A cast cover closes the motor room in a welding robot's forearm, and its joint must keep out dust and splashes to IP54. The flat seat is 114 mm wide and about 365 mm long; measured back from its front edge, six M4 screws stand at 9, 174 and 353 mm, 50 mm either side of the centreline. The room's opening runs from 18 to 342 mm and is 90 mm wide, or 95 mm between 40 and 164 mm where the motors pass, and an earth screw with an 8 mm washer needs bare metal at 348 mm on the centreline. The cover is hollow: its rim begins 53 mm either side of the centreline and, at the rear, 360 mm back, with a boss round each screw. One joint is sealed per robot, 300 a year, and the cover comes off for service.

Both faces are flat but wide apart in their screws, up to 179 mm, so the seal must be soft enough to close between them. I use 1 mm NBR sheet, laser-cut. It lifts off with the cover, which a bead of sealant would not.

The ring follows the seat and stops 1 mm short of its front edge. The sides are 12 mm wide, and 9.5 mm where the opening widens for the motors. That wider part ends 10 mm before the middle screws, so each hole keeps rubber all round. The least is 2.75 mm, toward the opening.

A notch 14 mm wide at the rear leaves the earth screw on bare metal. Behind it 10 mm of rubber is left, but the cover's rim presses only the last 4 mm, as it does along the sides between the screws; that strip closes the joint. The screw holes are 4.5 mm.

The part in OpenSCAD (millimetres):

```openscad
// Cover gasket.

$fn = 96;

CLEARANCE = 4.5;  // M4

HOUSING_HALF = 57;
COVER_GASKET = 1;
COVER_LENGTH = 364;
COVER_HOLES = [for (a = [-9, -174, -353], b = [-50, 50]) [a, b]];
COVER_OPENING = [-342, -18, -45, 45];
MOTOR_RELIEF = [-164, -40, -47.5, 47.5];
FOREARM_EARTH_AT = -348;  // along the seat

// A rounded rectangle; box is [x min, x max, y min, y max].
module oblong(box, radius) {
    offset(r = radius)
        offset(delta = -radius)
            translate([box[0], box[2]])
                square([box[1] - box[0], box[3] - box[2]]);
}

linear_extrude(height = COVER_GASKET)
    difference() {
        oblong([-COVER_LENGTH, -1, -HOUSING_HALF, HOUSING_HALF], 6);
        oblong(COVER_OPENING, 8);
        oblong(MOTOR_RELIEF, 8);
        oblong([FOREARM_EARTH_AT - 6, COVER_OPENING[0] + 10, -7, 7], 4);
        for (p = COVER_HOLES)
            translate(p)
                circle(d = CLEARANCE);
    }
```
